We need 50,000 undersides a year for a small toy quadcopter; this part carries everything else. Datum: craft centre on the floor, x forward, y left, z up. "Out" means along the diagonals.

- Upper shell: meets it at z 27.5. Its 3 mm bosses reach down to z 23.8, 71.5 mm out. 1.4 mm screws enter from below there and 33.5 mm out.
- Motors: upright 7 x 20 mm cans, 65 mm out, feet at z 18.2, on 4.5 mm foam discs squeezed to 1.3 mm. Two 0.6 mm leads each run inward.
- Guards: 9.4 mm bores round the motor housings, seated at z 22.8. Each bore opens inward round the duct for the motor's leads, 0.1 mm clear of it.
- LEDs: 3 mm, 41 mm out, shining down. Two 0.6 mm leads each run inward above the motor's.
- Cell: 39 x 20 x 8 mm, centred at x -1.4, base at z 18.8, loaded from below past a 42.5 x 25.2 mm snap door centred at (-0.15, 2.3), its 12 mm catch on the right at x 4.5.
- Cradle: rests at z 27.5, 1.4 mm screws at (±15.3, ±17.7).
- Switch knob: 1.5 mm square at (-8, -13.6), 2 mm travel along x, tip at z 18.1.

Thrust is 0.23 N per motor, either way. Fitting a propeller pushes a can down with up to 35 N. Dry use.

Everything enters from above or below, so I make the shell as one ABS moulding that opens along z, with walls of 1 mm.

Each motor socket is 7.1 mm wide. Four crush ribs narrow it to 6.91 mm, so they grip the can without a tight bore. Four ledges stand 0.2 mm under the can. They share the 35 N over about 5 mm², 7 MPa, which ABS bears easily.

The hatch is 42.9 x 25.6 mm, 0.2 mm clear of the door all round, and widens on the right for the door's catch. A step 3 mm deep in the belly's right edge gives a finger access to the switch knob, whose tip stays inside the belly's outline.

Ribs across the arms have slots of 1.05 mm, which pinch two 0.6 mm leads side by side. Short lips, 0.5 mm high, locate the upper shell at the seam. The screw heads on the arms sit in wells.

CAD program (FreeCAD, mm):

```python
"""Lower shell."""

import math
import FreeCAD as App
import Part
from FreeCAD import Vector

ARM = 65
ARM_ANGLES = (45, 135, 225, 315)
SEAM = 27.5
WALL = 1
DRAFT, PIN_DRAFT = 1, 0.6
PLAY = 0.2
END_RIM = ((18.1, 18.1), (23, 13.8), (30, 9.8), (40, 6.8), (50, 5.6), (61, 5.3))
SIDE_RIM = ((16.1, 16.1), (20, 12.4), (26, 8.7), (35, 6.1), (45, 5.4), (61, 5.2))
ARM_RIBS = (47, 52.5)
RIB_T = 1.2
POD_R = 8.5
POD_FOOT, POD_FOOT_R = 22.8, 7.8
CUP_R, CUP_FOOT, CUP_ROUND = 4.6, 15.9, 1
DUCT_AT, DUCT_W, DUCT_FOOT = -5.5, 4.4, 16.5
DUCT_RIB_AT, DUCT_RIB_D, DUCT_RIB_FOOT = -5.1, 1.2, 16.9
KNUCKLE_AT, KNUCKLE_R = 7.4, 2.3
PAN = ((24, 1.9), (25.3, 0.15), (SEAM, 0))  # height, how far it lies inside the rim
PAN_ROOM = ((25, 2.6), (25.8, 1.2), (SEAM + 2, 0.95))
LIPS_AT, LIP_L, LIP_IN, LIP_T, LIP_H = (37.2, 49.8), 1.8, 1.15, 1.15, 0.5
BELLY = ((17.8, 45.4, 33.6, 3), (18.6, 47.4, 35.8, 3.5), (21, 48.8, 39.2, 3.5), (25.4, 49.4, 42.4, 3))  # height, length, width, corner
BELLY_FOOT = BELLY[0][0]
GILLS, GILL_W, GILL_FOOT = ((33, 6.6), (35.5, 6), (38, 5.4)), 1.4, 24.2  # along the arm, across it
HATCH_REAR, HATCH_FRONT, HATCH_LEFT, HATCH_RIGHT, HATCH_R, HATCH_LEAD_IN = -21.6, 21.3, 15.1, -10.5, 1, 0.4
LOWER_RIB_TOP, WIRE_SLOT, CLIP_FROM, CLIP_TO = 26.6, 1.05, 30.5, 35.2  # a slot pinches two leads side by side
RECESS_L, RECESS_Y, RECESS_TOP = 9.6, -11.9, 20.8  # for the finger on the switch
PILOT_D = 1.1
CLEAR_D = 1.6
SHORT_SCREW = 5
BOSS_D, WELL_D, LEAD_IN = 3, 3.1, 0.2
ARM_BOSS_D = WELL_D + 2 * WALL
ARM_SCREW_AT, ARM_SCREW_SEAT, POD_SCREW_AT, CRADLE_SCREW_AT = 33.5, 25.4, 6.5, 17.7
MOTOR_D = 7
MOTOR_L = 20
MOTOR_TOP = 38.2
MOTOR_FOOT = MOTOR_TOP - MOTOR_L
MOTOR_GRIP, MOTOR_PLAY, GRIP_RIB_D = 0.09, 0.1, 1.2
MOTOR_PAD_D = 4.5
LEDGE_GAP = 0.2
LAMP_AT, LAMP_SEAT = 41, 26.1
LAMP_D = 3
CELL_PLAY = 0.3
DOOR_TOP = BELLY_FOOT + WALL
ROOF = SEAM
LATCH_X = 4.5
LATCH_W = 12
LATCH_SILL = -15.7
BOARD_HOLE_X = 15.3
SWITCH_X = -8
SWITCH_Y = -13.6
KNOB_W = 1.5
KNOB_TRAVEL = 2
KNOB_PLAY = 0.4
BAYS = ((0, END_RIM), (90, SIDE_RIM), (180, END_RIM), (270, SIDE_RIM))
CRADLE_SCREWS = [(x * BOARD_HOLE_X, y * CRADLE_SCREW_AT) for x in (1, -1) for y in (1, -1)]
CORNERS = ((1, 1), (-1, 1), (-1, -1), (1, -1))  # the arms' quadrants: front left, rear left, rear right, front right
ORIGIN, UP = Vector(0, 0, 0), Vector(0, 0, 1)


def turned(angle):
    """A turn about the Z axis."""
    return App.Placement(ORIGIN, App.Rotation(UP, angle))


def at(x, y=0, z=0):
    """A shift."""
    return App.Placement(Vector(x, y, z), App.Rotation())


def on_arms(along=0, z=0):
    """A place on each arm, with +X outward."""
    return [turned(angle) * at(along, 0, z) for angle in ARM_ANGLES]


def put(shape, places):
    """A copy of the shape at each place."""
    return [shape.transformed(place.toMatrix()) for place in places]


def outline(corners, z):
    """A closed line around right-angled corners, each with its x, y and radius."""
    points = [Vector(x, y, z) for x, y, r in corners]
    bends = []
    for k, (x, y, r) in enumerate(corners):
        p = points[k]
        back = (points[k - 1] - p).normalize()
        ahead = (points[(k + 1) % len(points)] - p).normalize()
        bends.append((p + back * r, p + (back + ahead) * (r * (1 - math.sqrt(0.5))), p + ahead * r))
    edges = []
    for (start, middle, end), following in zip(bends, bends[1:] + bends[:1]):
        if start != end:
            edges.append(Part.Arc(start, middle, end).toShape())
        edges.append(Part.LineSegment(end, following[0]).toShape())
    return Part.Wire(edges)


def rounded_rectangle(length, width, corner, z, x=0, y=0):
    """The outline of a rounded rectangle around (x, y)."""
    return outline([(x + i * length / 2, y + j * width / 2, corner) for i, j in CORNERS], z)


def slot(x0, x1, width, z):
    """The outline of a slot along X, given the centres of its ends."""
    r = width / 2
    a, b, c, d = Vector(x0, r, z), Vector(x0, -r, z), Vector(x1, -r, z), Vector(x1, r, z)
    return Part.Wire([
        Part.Arc(a, Vector(x0 - r, 0, z), b).toShape(),
        Part.LineSegment(b, c).toShape(),
        Part.Arc(c, Vector(x1 + r, 0, z), d).toShape(),
        Part.LineSegment(d, a).toShape(),
    ])


def section(points, y=0):
    """A face parallel to the XZ plane."""
    corners = [Vector(x, y, z) for x, z in points]
    return Part.Face(Part.makePolygon(corners + corners[:1]))


def spline(points, steps):
    """The curve through the points, with the given parameters."""
    curve = Part.BSplineCurve()
    curve.interpolate(Points=points, Parameters=steps)
    return curve.toShape()


def rim_curve(bay_angle, rows, inset, z):
    """The hollow curve from one arm to the next."""
    half = [Vector((along + across) / math.sqrt(2), (along - across) / math.sqrt(2), 0) for along, across in rows]
    points = [Vector(p.x, -p.y, 0) for p in half[:0:-1]] + half
    steps = [0.0]
    for a, b in zip(points, points[1:]):
        steps.append(steps[-1] + (b - a).Length)
    rim = spline(points, steps)
    inside = [p + rim.tangentAt(step).cross(Vector(0, 0, -1)) * inset + Vector(0, 0, z) for p, step in zip(points, steps)]
    turn = App.Rotation(UP, bay_angle)
    return spline([turn.multVec(p) for p in inside], steps)


def plan(inset, z):
    """The X outline of the body."""
    curves = [rim_curve(angle, rows, inset, z) for angle, rows in BAYS]
    ends = [Part.LineSegment(a.Vertexes[-1].Point, b.Vertexes[0].Point).toShape() for a, b in zip(curves, curves[1:] + curves[:1])]
    return Part.Wire([edge for pair in zip(curves, ends) for edge in pair])


def boss(z0, z1, d=BOSS_D):
    """A drafted post that is d across at z0, its free end."""
    root = d / 2 + abs(z1 - z0) * math.tan(math.radians(DRAFT))
    low, high = (d / 2, root) if z0 < z1 else (root, d / 2)
    return Part.makeCone(low, high, abs(z1 - z0), Vector(0, 0, min(z0, z1)))


def pilot(mouth, end):
    """The cored hole for a thread-forming screw, with its lead-in."""
    way, taper = math.copysign(LEAD_IN, end - mouth), abs(end - mouth) / 2 * math.tan(math.radians(PIN_DRAFT))
    profile = section([(0, mouth), (PILOT_D / 2 + LEAD_IN, mouth), (PILOT_D / 2 + taper, mouth + way), (PILOT_D / 2 - taper, end), (0, end)])
    return profile.revolve(ORIGIN, UP, 360)


def cross_rib(z0, z1):
    """A drafted rib across an arm, thinnest at z0."""
    root = RIB_T / 2 + abs(z1 - z0) * math.tan(math.radians(DRAFT))
    profile = section([(-RIB_T / 2, z0), (RIB_T / 2, z0), (root, z1), (-root, z1)], -POD_R)
    return profile.extrude(Vector(0, 2 * POD_R, 0))


def belly(depth):
    """The tub that holds the cell, so far under its skin."""
    wires = []
    for k, (z, length, width, corner) in enumerate(BELLY):
        shrink = depth * (0.3, 0.9, 1.15, 1.1)[k]
        wires.append(rounded_rectangle(length - 2 * shrink, width - 2 * shrink, corner - shrink, z + depth * (1, 0.6, 0.2, 1)[k]))
    return Part.makeLoft(wires, True, True)


def pod_bowl(depth):
    """The lower half of a pod, down to the guard's seat."""
    top, foot = Vector(POD_R - depth, 0, SEAM), Vector(POD_FOOT_R - depth * 0.9, 0, POD_FOOT + depth)
    chord = foot - top
    sagitta = 20 - math.sqrt(20**2 - (chord.Length / 2) ** 2)
    middle = (top + foot) * 0.5 + Vector(-chord.z, 0, chord.x).normalize() * sagitta
    arc = Part.Arc(top, middle, foot).toShape()
    rest = Part.makePolygon([foot, Vector(0, 0, foot.z), Vector(0, 0, SEAM), top])
    return Part.Face(Part.Wire([arc] + rest.Edges)).revolve(ORIGIN, UP, 360)


def lead_duct(width, top):
    """The drafted duct for the motor's leads, so wide at its top."""
    depth = POD_FOOT - DUCT_FOOT
    narrow = width - 2 * depth * math.tan(math.radians(DRAFT))
    return Part.makeLoft([slot(DUCT_AT, 0, narrow, top - depth), slot(DUCT_AT, 0, width, top)], True, True)


def pod_base():
    """Bowl, outer knuckle, motor cup and the duct for the motor's leads."""
    cup = boss(CUP_FOOT, POD_FOOT, 2 * CUP_R - 0.24)
    cup = cup.makeFillet(CUP_ROUND, [e for e in cup.Edges if e.CenterOfMass.z < CUP_FOOT + 0.1])
    duct = lead_duct(DUCT_W, POD_FOOT)
    duct = duct.makeFillet(0.6, [e for e in duct.Edges if e.CenterOfMass.z < DUCT_FOOT + 0.1])
    rib = boss(DUCT_RIB_FOOT, POD_FOOT, DUCT_RIB_D - 0.2)
    ribs = put(rib, [at(DUCT_RIB_AT, side * (DUCT_W / 2 + 0.1)) for side in (1, -1)])
    knuckle = boss(POD_FOOT, SEAM, 2 * KNUCKLE_R).translated(Vector(KNUCKLE_AT, 0, 0))
    return pod_bowl(0).fuse([cup, duct.fuse(ribs), knuckle]).removeSplitter()


def motor_seat():
    """The motor's seat with four crush ribs on four ledges, the way for its leads, and the pocket for the upper shell's boss."""
    floor, r = POD_FOOT + WALL, (MOTOR_D + MOTOR_PLAY) / 2
    rib_top = MOTOR_FOOT + 3
    rib = Part.makeCylinder(GRIP_RIB_D / 2, rib_top - CUP_FOOT, Vector(0, 0, CUP_FOOT))
    rib = rib.makeChamfer(0.35, [e for e in rib.Edges if e.CenterOfMass.z > rib_top - 0.1])
    seat = section([(0, CUP_FOOT + WALL), (r - 0.3, CUP_FOOT + WALL), (r, CUP_FOOT + WALL + 0.3), (r + 0.07, floor - 0.4), (r + 0.5, floor), (0, floor)])
    seat = seat.revolve(ORIGIN, UP, 360)
    seat = seat.cut(put(rib, on_arms((MOTOR_D - MOTOR_GRIP + GRIP_RIB_D) / 2)))
    ledge_w = GRIP_RIB_D + PLAY
    ledge = Part.makeBox(2 * WALL, ledge_w, 2 * WALL, Vector(0, -ledge_w / 2, MOTOR_FOOT - LEDGE_GAP - 2 * WALL))
    seat = seat.cut(put(ledge, on_arms(MOTOR_PAD_D / 2 + PLAY / 2)))
    pocket = boss(floor, SEAM, BOSS_D + PLAY).translated(Vector(POD_SCREW_AT, 0, 0))
    return seat.fuse([lead_duct(DUCT_W - 2 * WALL, floor), pocket]).removeSplitter()


def pan(levels):
    return Part.makeLoft([plan(inset, z) for z, inset in levels], True, True)


def switch_recess(more=0):
    """The step in the belly's right edge in which the switch's knob stands."""
    top, foot = RECESS_TOP + more, BELLY_FOOT - WALL
    spread = (top - foot) * math.tan(math.radians(DRAFT if more < WALL else DRAFT / 2))
    wires = []
    for z, grow in ((foot, spread), (top, 0)):
        wires.append(rounded_rectangle(RECESS_L + 2 * (more + grow), 2 * (RECESS_L + grow), 1 + more + grow, z, SWITCH_X, RECESS_Y + more - RECESS_L))
    return Part.makeLoft(wires, True, True)


def hatch_outline(z, more=0):
    """The opening for the cell, with a bay on its right for the door's latch."""
    bay_rear, bay_front = (LATCH_X + way * (LATCH_W / 2 + CELL_PLAY + more) for way in (-1, 1))
    rear, front, left, right, sill = HATCH_REAR - more, HATCH_FRONT + more, HATCH_LEFT + more, HATCH_RIGHT - more, LATCH_SILL - more
    r = HATCH_R + more
    return outline([(front, left, r), (rear, left, r), (rear, right, r), (bay_rear, right, 0), (bay_rear, sill, 0), (bay_front, sill, 0), (bay_front, right, 0), (front, right, r)], z)


floor = PAN[0][0]
cradle_places = [at(x, y) for x, y in CRADLE_SCREWS]

inside = put(boss(SEAM, floor, ARM_BOSS_D), on_arms(ARM_SCREW_AT))
# a clip beside each boss holds the arm's four leads under the seam
clip_reach = (CLIP_TO - CLIP_FROM - RIB_T) / 2
clip = Part.Face(slot(-clip_reach, clip_reach, RIB_T, floor)).extrude(Vector(0, 0, SEAM - floor))
for place, (x, y) in zip(on_arms((CLIP_FROM + CLIP_TO) / 2), CORNERS):
    inside += put(clip, [place * at(0, -x * y * ((ARM_BOSS_D + RIB_T) / 2 + WIRE_SLOT + 0.05))])
inside.append(switch_recess(WALL))
inside += put(boss(LAMP_SEAT, floor, LAMP_D + 2 * (WALL + PLAY)), on_arms(LAMP_AT))
wire_slot = Part.makeBox(2 * RIB_T, WIRE_SLOT, SEAM - floor, Vector(-RIB_T, -WIRE_SLOT / 2, floor + WALL + 0.2))
rib = cross_rib(LOWER_RIB_TOP, floor).cut(wire_slot)
for along in ARM_RIBS:
    inside += put(rib, on_arms(along))
inside += put(boss(ROOF, DOOR_TOP, BOSS_D + PLAY), cradle_places)
lip_rise = SEAM + 2 * LIP_H - floor
lip = Part.makeBox(LIP_L, 2 * POD_R, lip_rise, Vector(-LIP_L / 2, -POD_R, floor))
between_lips = Part.Face(plan(LIP_IN + LIP_T, floor)).extrude(Vector(0, 0, lip_rise))
for along in LIPS_AT:
    inside += [block.cut(between_lips) for block in put(lip, on_arms(along))]

room = pan(PAN_ROOM).fuse(
    [belly(WALL)]
    + put(pod_bowl(WALL), on_arms(ARM))
    + put(Part.makeCylinder(POD_R - WALL, 2 * LIP_H), on_arms(ARM, SEAM))
).removeSplitter()
room = room.cut(inside)

gill = Part.Face(slot(-GILL_W / 2, GILL_W / 2, GILL_W, GILL_FOOT)).extrude(Vector(0, 0, PAN[1][0] - GILL_FOOT))
gill_places = [turned(side * 45) * at(along, -side * across) * turned(90) for side in (1, -1) for along, across in GILLS]
shell = pan(PAN).fuse(
    [belly(0), Part.Face(plan(LIP_IN, SEAM)).extrude(Vector(0, 0, LIP_H))]
    + put(pod_base(), on_arms(ARM))
    + put(gill, gill_places)
).removeSplitter()
shell = shell.cut(room)
shell = shell.cut(put(motor_seat(), on_arms(ARM)))

hatch_levels = ((BELLY_FOOT, HATCH_LEAD_IN), (BELLY_FOOT + HATCH_LEAD_IN, 0), (DOOR_TOP + WALL, 0))
hatch = Part.makeLoft([hatch_outline(z, more) for z, more in hatch_levels], True, True)
knob_wires = []
for rise in (0, 2 * WALL):
    grow = rise * math.tan(math.radians(5 * DRAFT))
    knob_wires.append(rounded_rectangle(KNOB_W + KNOB_TRAVEL + 2 * (KNOB_PLAY + grow), KNOB_W + 2 * (KNOB_PLAY + grow), KNOB_PLAY + grow, RECESS_TOP + rise, SWITCH_X, SWITCH_Y))
shell = shell.cut([hatch, switch_recess()])
shell = shell.cut(Part.makeLoft(knob_wires, True, True))

clearance = Part.makeCylinder(CLEAR_D / 2, SEAM - floor)
shell = shell.cut(put(clearance, on_arms(ARM_SCREW_AT, floor) + on_arms(ARM + POD_SCREW_AT, POD_FOOT)))
shell = shell.cut(put(Part.makeCylinder(WELL_D / 2, ARM_SCREW_SEAT - floor), on_arms(ARM_SCREW_AT, floor)))
shell = shell.cut(put(Part.makeCylinder((LAMP_D + PLAY) / 2, LAMP_SEAT - floor), on_arms(LAMP_AT, floor)))
shell = shell.cut(put(pilot(ROOF, ROOF + WALL - SHORT_SCREW - 1), cradle_places))

result = shell.removeSplitter()
Part.show(result)
```
